- Four of these hold the two side plates of a model excavator's boom at their distance and square to each other.
- Side plates: inner faces 17 mm apart, 3 mm thick. At each station both have a slot 5.92 × 2.92 mm, its long side across the boom.
- Datum: the slot's centre. A soft 4 mm water tube runs along the boom between the plates and passes three of the four on one side or the other, no nearer than 6.5 mm from the datum.
- Load: if one plate takes the whole push of the boom's plunger, 25 N crosses to the other.
- Pupils press it in by hand, without glue.
- 12,000 a year.

Two facing slots and a set distance call for a small cross-shaped plate: a 17 × 12 mm body with a 6 mm tab at each end, 23 mm over all. It is laser-cut from 3 mm plywood.

The body's ends are the stops that set the 17 mm. At 12 mm they leave a 3 mm shoulder on each side of the tab, which keeps the plates square. They also stay 0.5 mm clear of the tube.

The tabs reach the plates' outer faces and end flush, so nothing catches a hand. Each is 0.08 mm longer than its slot and grips whatever the sheet's thickness. Corners of 0.4 mm start it in the slot.

Strength is no issue: 25 N over one tab's 6 × 3 mm section is 1.4 MPa in shear. The part is the same both ways round, so pupils can't fit it wrongly.

CAD program (CadQuery, mm):

```python
"""Boom spacer. X runs from plate to plate, Y across the boom.

The origin is midway between the plates, on one face of the spacer; the slots' centres lie at y = 0, z = 1.5.
"""

import cadquery as cq

T = 3
TAB = 6                     # width of the tabs
TAB_LEAD = 0.4              # lead-in at every tab's corners
BOOM_GAP = 17
SPACER_H = 12


def tabs(span, width):
    """A strip along X whose two ends are tabs."""
    return (
        cq.Workplane("XY")
        .rect(span, width)
        .extrude(T)
        .edges("|Z")
        .chamfer(TAB_LEAD)
    )


def tabbed(gap, height):
    """A plate that stands between two sides, with one tab into each."""
    return (
        cq.Workplane("XY")
        .rect(gap, height)
        .extrude(T)
        .union(tabs(gap + 2 * T, TAB))
    )


spacer = tabbed(BOOM_GAP, SPACER_H)

result = spacer
```
